- Upper half of a desk globe's hollow ball, 150 mm across, glossy black under a printed map.
- Datum: the equator plane and the polar axis.
- The lower half enters it with a tongue 4 mm long. The tongue's outside radius is 73.7 mm at the equator, with a 0.8 mm fillet at its root, and it tapers by 1 degree. Eight ribs on it reach a radius of 74 mm at the root. The two are cemented.
- At the pole a bearing cap is cemented in. Its hub is 9.8 mm across with a 0.8 mm root fillet, and its flange, 25 mm across, lies on the ball.
- Friction alone keeps the ball where it is left, so a heavy side of 6 g would make it roll.
- A hand may lean on it with 60 N. Dry rooms.
- 20,000 a year.

Balance decides how this half is made. It is injection moulded in ABS with an even 2.4 mm wall and filled from the pole, so plastic spreads equally to all sides. The 10 mm pole hole is drilled afterwards and takes the gate away. Its countersink, about 11.4 mm across at the ball's surface, clears the fillet on the cap's hub.

At the equator the inside is cut back to a radius of 74 mm, where the tongue's ribs centre it. That leaves an outer lip about 1 mm thick and 0.3 mm a side for cement and uneven shrinkage. The socket is 4.8 mm deep for a 4 mm tongue, so surplus cement has somewhere to go. Its wall has 1 degree of draft, and its mouth is rounded by 0.5 mm to pass the tongue's root fillet, so the halves close fully at the seam.

CAD program (CadQuery, mm):

```python
"""North shell."""

import math
import cadquery as cq

BALL_R = 75
WALL = 2.4
LAP = 4  # tongue and socket at the equator
JOINT_R = BALL_R - 1  # the socket's mouth
MOUTH_R = 0.5
DRAFT = 1  # of the mouldings
ROOT_R = 0.8  # inside corners of the mouldings
POLE_HOLE_D, POLE_SINK_D = 10, 11.8


def lean(height, angle=DRAFT):
    return height * math.tan(math.radians(angle))


socket_l = LAP + ROOT_R
mouth, floor = (JOINT_R, 0), (JOINT_R - lean(socket_l), socket_l)
inner_r = BALL_R - WALL
diagonal = math.sqrt(0.5)

# Half of the ball, with its equator on z = 0
half = (
    cq.Workplane("XZ")
    .moveTo(*mouth)
    .lineTo(BALL_R, 0)
    .threePointArc((BALL_R * diagonal, BALL_R * diagonal), (0, BALL_R))
    .lineTo(0, inner_r)
    .threePointArc(
        (inner_r * diagonal, inner_r * diagonal),
        (math.sqrt(inner_r**2 - socket_l**2), socket_l),
    )
    .lineTo(*floor)  # socket
    .close()
    .revolve(360, (0, 0, 0), (0, 1, 0))
)

half = (
    half.faces("%PLANE")
    .faces(">Z")
    .edges(cq.selectors.RadiusNthSelector(-1))
    .fillet(ROOT_R)
)
half = half.faces("<Z").edges(cq.selectors.RadiusNthSelector(0)).fillet(MOUTH_R)

result = half.copyWorkplane(cq.Workplane("XY", origin=(0, 0, BALL_R))).cskHole(
    POLE_HOLE_D, POLE_SINK_D, 90, depth=2 * WALL
)
```
